Ten of these hold the edges of two front-surface mirrors in each machine, so we need 2000 a year. Glass must not be scratched or strained.

Take the carrier plate's face as zero. The mirror is 10 mm thick on a 1 mm pad, so its coated face is at 11 mm. Each clip stands on the plate beside the mirror, held by an M4 button-head screw (head 7.6 mm across) in a threaded hole. The screw's axis is 6.1 mm from the mirror's edge. At two places it is 6.0 mm, and there the clips carry the lower edge of a 1.59 kg mirror hanging face down at 45°, about 6 N each.

The clip may cover up to 5 mm of the coated face. A steel wall stands 11.4 mm from some of the axes. The cabinet is warm and dark.

Tightening the screw must not squeeze the mirror. So the clip is a sleeve that stands on the plate and takes the screw's force itself, with a flange that only reaches over the glass.

The body is 12 mm in diameter and 11 mm high, which puts the flange's underside level with the coated face. The foam pad behind the mirror takes up small differences. Beside the edge the body leaves 0.1 mm; at the two lower places it touches and carries.

The flange is 19 mm in diameter and 3 mm thick. It covers 9.5 − 6.1 = 3.4 mm of the mirror and clears the wall by 1.9 mm. Being round, it needs no aligning when the screw is turned. The bore is 4.5 mm.

Acetal is softer than glass and its coating, and black acetal reflects little. The shape is a plain turned one from bar, bored and parted off.

Acetal bears only a lightly tightened screw. At the 3 N m usual for M4, the screw pulls about 3 / (0.2 × 0.004) = 3750 N. On the 29.5 mm² under its head that is 127 MPa, and acetal yields at about 65 MPa: the clip would be crushed and its flange drawn down onto the glass. So tighten to 0.3 N m. That gives 375 N and 13 MPa, and shortens the clip by about 0.02 mm, which the foam takes up. Warm acetal creeps and the screw loses some of its pull, so put medium thread locker on its thread in the plate.

The model, in build123d:

```python
"""Mirror clip."""

from build123d import *

CLEAR = {3: 3.4, 4: 4.5, 5: 5.5, 6: 6.6, 8: 9, 10: 11}
MIRROR_T = 10
PAD_T = 1
CELL_TOP = -MIRROR_T - PAD_T
MIRROR_CLIP_R = 6


def outline(points):
    """A sketch through corners (u, v), or (u, v, radius) where they are rounded."""
    if sum(a[0] * b[1] - b[0] * a[1] for a, b in zip(points, points[1:] + points[:1])) < 0:
        points = points[::-1]
    with BuildSketch() as sketch:
        Polygon(*[p[:2] for p in points], align=None)
        for u, v, radius in (p for p in points if len(p) == 3):
            fillet(sketch.vertices().sort_by_distance((u, v, 0))[0], radius)
    return sketch.sketch


def turned(profile, mode=Mode.ADD):
    """A profile of (radius, z) revolved about Z."""
    revolve(Plane.XZ * outline(profile), Axis.Z, mode=mode)


with BuildPart() as part:
    turned([(CLEAR[4] / 2, 0), (MIRROR_CLIP_R, 0), (MIRROR_CLIP_R, -CELL_TOP), (9.5, -CELL_TOP), (9.5, 3 - CELL_TOP), (CLEAR[4] / 2, 3 - CELL_TOP)])

result = part.part
```
